- Joins one side of a spotlight's thin round barrel to its tilt pivot. Two per lamp, 8,000 a year.
- All radii count from the barrel's axis. The barrel's outside is at 97.5 mm, with holes for two 4 mm rivets, 13 degrees either side of the tilt axis.
- A 24 mm friction washer bears on the mount's outer face, at 110 mm.
- The mount holds a flush M8 rivet bush. This needs an 11.1 mm hole, countersunk to 13 mm. Its body is 15.9 mm across and reaches up to 8.9 mm behind the sheet, and must not touch the barrel.
- Loads: 110 N across the pivot, acting at 120 mm, and 3 N m about the tilt axis.
- Dry rooms.

The bush needs a space behind it, so the mount is a hat-shaped bridge: a crown, two legs and two feet. It is 5052-H32 strip, 30 × 2 mm. At 8,000 a year it is stamped and bent, with inside radii of one thickness, then anodised.

The legs stand 22 mm apart inside, 3 mm clear of the bush on each side. The crown's inner face is 10.5 mm above the barrel, so the longest bush ends 1.6 mm short of it. The feet lean 13 degrees to lie on the round wall.

Across the pivot, 110 N acts 22.5 mm above the barrel. Over legs 24 mm apart that pulls one leg with 103 N. The rivet is about 10 mm from the leg, and its hole leaves 25.2 mm of the foot's width, so the foot sees 103 × 10.4/16.8 mm³ = 64 MPa there, well under its yield of about 193 MPa. The 3 N m loads each rivet with 67 N.

The narrow crown has a cost: its flat is 18 mm wide, so the washer overhangs it by 3 mm at each side.

CAD program (CadQuery, mm):

```python
"""Pivot mount."""

from math import cos, radians, sin
import cadquery as cq

WAIST_R = 97.5
BUSH_HOLE = {4: 6.7, 6: 8.7, 8: 11.1}
COUNTERSINK = {4: 7.9, 6: 9.9, 8: 13}  # the M8 bush's flare lies flush in the crown
CROWN_X, MOUNT_T, MOUNT_W, MOUNT_LEG, MOUNT_FOOT, MOUNT_ANGLE = 110, 2, 30, 12, 11, 13
RIVET_HOLE = 4.2


def mount_line(out=0):
    """The corners of the strip's middle line, or of a line that lies out from it."""
    c, s, r = cos(radians(MOUNT_ANGLE)), sin(radians(MOUNT_ANGLE)), WAIST_R + MOUNT_T / 2 + out
    leg = MOUNT_LEG + out
    half = [(r * c - MOUNT_FOOT * s, r * s + MOUNT_FOOT * c), ((r - leg * s) / c, leg), (CROWN_X - MOUNT_T / 2 + out, leg)]
    return [(x, -y) for x, y in half] + half[::-1]


mount = (
    cq.Workplane("XY")
    .polyline(mount_line(MOUNT_T / 2) + mount_line(-MOUNT_T / 2)[::-1])
    .close()
    .extrude(MOUNT_W / 2, both=True)
)

# the bends: first the inside of the knees and of the crown, then the outside
mount = mount.edges("|Z").edges(">>X[3] or >>X[4]").fillet(MOUNT_T)
mount = mount.edges("|Z").edges(">>X[2] or >>X[-1]").fillet(2 * MOUNT_T)

foot_y = mount_line()[-1][1]
mount = (
    mount.edges()
    .filter(lambda edge: abs(edge.Center().y) > foot_y - 0.1 and edge.Length() < 2 * MOUNT_T)
    .fillet(MOUNT_W / 2 - 1)
)

rivet = cq.Workplane("YZ", origin=(WAIST_R + MOUNT_T, 0, 0)).circle(RIVET_HOLE / 2).extrude(5, both=True)
for turn in (-MOUNT_ANGLE, MOUNT_ANGLE):
    mount = mount.cut(rivet.rotate((0, 0, 0), (0, 0, 1), turn))

mount = mount.faces(">X").workplane().cskHole(BUSH_HOLE[8], COUNTERSINK[8], 90)

result = mount
```
